Where the right sliding door of a CNC lathe shuts, chips and coolant must not escape between the door's edge and the fixed rim of the machine's end, over the front and the roof. In mm rearward of the sill's front and above the floor, the rim's outer face runs straight up at 96 to a corner at (96, 612), then through (-56, 706), (-56, 1320) and (55, 1422) and level to the rear; the door's skin runs up at 48 to (48, 582), then through (-102, 677), (-102, 1343) and (48, 1480) and level to the rear, with a flat rib 30 mm deep inside its edge. The rim reaches from 3 mm before the shut door's edge to 53 mm beyond it, the door needs 3 mm to run on as its rubber buffer gives, an upright roof lip stands at 735, and 300 machines a year need one each.

A flat plate that stands up from the rim closes this gap without touching the door. It is placed 3 mm beyond the shut door's edge, so the buffer can give before the metal meets.

Its outer edge follows the door's outline 10 mm below the skin. The door's rib is 30 mm deep, so plate and rib overlap by 20 mm and leave splashes only a 3 mm slit between them. The inner edge follows the rim's folds, where the plate is welded on. That leaves a band 36 mm wide in front and 48 mm on the roof.

The band starts 530 mm above the floor and ends upright at 732 mm, which leaves a slit of 3 mm to the roof's lip. An end that sloped forward from 720 mm at the rim to 690 mm at the top edge would leave a hole under the door's rib, 28 mm high, 15 mm wide at the rim and 32 mm wide at the rib's lower edge, where chips and coolant could fly out.

It carries no load and is held along its whole inner edge, so 1.9 mm sheet without folds is enough. Laser cutting gives the cranked outline in one piece, with no joints to leak. DC01 is powder coated together with the rim.

The model, in OpenSCAD:

```openscad
// Door jamb. Closes the gap between the right door's rib and the end rim, and leaves the door's buffer room to give

$fn = 96;

T = 1.9;
GUTTER_Z = 470;
ROOF_Z = 1422;
HOOD_FRONT = -56;
HOOD = [[96, GUTTER_Z], [96, 612], [HOOD_FRONT, 706], [HOOD_FRONT, 1320], [55, ROOF_Z]];
HATCH_GAP = 3;
RIGHT_DOOR_X = 1712;
RIGHT_DOOR_WIDTH = 633;
DOOR_FRONT = -102;
DOOR_KNEE = 48;
DOOR_TOP = 1480;
DOOR_BACK = 790;
DOOR_RIB = 30;
DOOR = [[DOOR_KNEE, 490], [DOOR_KNEE, 582], [DOOR_FRONT, 677], [DOOR_FRONT, 1343], [DOOR_KNEE, DOOR_TOP], [DOOR_BACK, DOOR_TOP], [DOOR_BACK, 1430]];
LIP_FOOT = 530;
LIP_BACK = 732;  // the upright rear end, 3 before the roof's lip
LIP_LAP = 10;

function unit(v) = v / norm(v);

function rounded_off(points, radius = 2 * T) = [for (p = points) [p.x, p.y, radius]];

// The arc that rounds corner p between its neighbours a and b.
function corner(a, p, b, r) =
    let (
        u = unit(a - p),
        v = unit(b - p),
        half = acos(u * v) / 2,
        inward = unit(u + v),
        centre = p + inward * r / sin(half),
        middle = atan2(-inward.y, -inward.x),
        sweep = sign(cross(u, v)) * (90 - half),
        steps = ceil($fn * (90 - half) / 180)
    )
    [for (i = [0 : steps])
        let (angle = middle + sweep * (1 - 2 * i / steps))
        centre + r * [cos(angle), sin(angle)]];

// A polygon; a third number rounds that corner.
module outline(points) {
    n = len(points);
    flat = [for (p = points) [p.x, p.y]];
    polygon([
        for (i = [0 : n - 1])
            let (r = len(points[i]) > 2 ? points[i][2] : 0)
            each r > 0
                ? corner(flat[(i + n - 1) % n], flat[i], flat[(i + 1) % n], r)
                : [flat[i]]
    ]);
}

// The path moved to its right, with mitred corners.
function beside(path, distance) =
    let (
        last = len(path) - 1,
        normals = [for (i = [0 : last - 1])
            let (d = path[i + 1] - path[i]) unit([d.y, -d.x])]
    )
    [for (i = [0 : last])
        let (m = normals[max(i - 1, 0)], n = normals[min(i, last - 1)])
        path[i] + (m + n) * distance / (1 + m * n)];

// A plate that stands on the hood's section, and ends so far under the door's skin.
module door_lip(x, under) {
    skin = [
        [DOOR_KNEE, LIP_FOOT],
        for (i = [1 : 4]) DOOR[i],
        [LIP_BACK, DOOR_TOP]
    ];
    translate([x, 0, 0])
        rotate([90, 0, 90])
            linear_extrude(height = T)
                outline([
                    each rounded_off(beside(skin, under)),
                    [LIP_BACK, ROOF_Z],
                    each rounded_off([HOOD[4], HOOD[3], HOOD[2]]),
                    [HOOD[1].x, HOOD[1].y, T],
                    [HOOD[0].x, LIP_FOOT]
                ]);
}

door_lip(RIGHT_DOOR_X + RIGHT_DOOR_WIDTH + HATCH_GAP, DOOR_RIB - 2 * LIP_LAP);
```
